An air cylinder turns a gripper's jaw through this lever. The jaw is a 20 mm square steel bar turning about its own axis, with a tapped M6 hole in its outer face for this part and a 10 mm thick strip on its inner face. The cylinder's fork has a 12 mm pin and a 12.2 mm slot, whose floor is 24 mm from the pin's axis. With the jaw closed, the pin's axis is 35.5 mm outward from the bar's axis and 27.7 mm above it. The cylinder pushes with 750 N at most. Along the bar, nuts leave 14 mm free to each side of the lever's middle. A year's production takes 300.

The pin is 45 mm from the bar's axis, so the lever passes on up to 750 × 0.045 = 34 N m. It also has to go on from outside, since a strip covers the bar's inner face.

So the plate has an open slot, 20.2 mm high, that slips over the bar and ends 1 mm short of the strip. One M6 screw through the 10 mm thick back pulls the bar's flat face against the slot's floor. About 9 kN of clamping force on a face 10 mm to each side of the axis resists up to 90 N m, so the lever can't rock.

The thickness is 12 mm, which fills the fork with 0.2 mm of play. The eye has a 12 mm radius round a reamed 12 mm hole and stays clear of the fork's floor. S235 is enough: the pin presses with only 750 / (12 × 12) = 5 MPa. The outline is laser-cut from bright-drawn flat bar, 12 mm thick to h11 (11.89 to 12 mm): hot-rolled plate can be several tenths thicker, and then won't enter the fork. The piece is zinc-plated.

CAD program (CadQuery, mm):

```python
"""Jaw crank."""

import math
import cadquery as cq

CLEAR = {3: 3.4, 4: 4.5, 5: 5.5, 6: 6.6, 8: 9, 10: 11, 12: 13.5, 16: 18}  # clearance holes, up to M12 those of ISO 273
LEAD = 0.5  # lead-in chamfer of bores and spigots


def polar(radius, angle):
    return radius * math.cos(math.radians(angle)), radius * math.sin(math.radians(angle))


ROD_PIN = 12
BAR = 20
CRANK_R = 45
CRANK_ANGLE = 142
CRANK_T = 12

pin, half = cq.Vector(*polar(CRANK_R, CRANK_ANGLE)), BAR / 2
across = cq.Vector(*polar(12, CRANK_ANGLE + 90))

crank = (
    cq.Workplane("XY")
    .polyline([(half - 1, -18), (half - 1, 18), (2 - half, 18), pin - across, pin + across, (-BAR, 8), (-BAR, -12), (-14, -18)])
    .close()
    .extrude(CRANK_T)
    .union(cq.Workplane("XY").center(pin.x, pin.y).circle(12).extrude(CRANK_T))
    .cut(cq.Workplane("XY").box(BAR, BAR + 0.2, CRANK_T, centered=(True, True, False)))
)
crank = (
    crank.cut(cq.Workplane("XY").center(pin.x, pin.y).circle(ROD_PIN / 2).extrude(CRANK_T))
    .edges(cq.selectors.RadiusNthSelector(0))
    .chamfer(LEAD)
)
crank = crank.cut(cq.Workplane("YZ", origin=(-BAR, 0, CRANK_T / 2)).circle(CLEAR[6] / 2).extrude(half))

result = crank
```
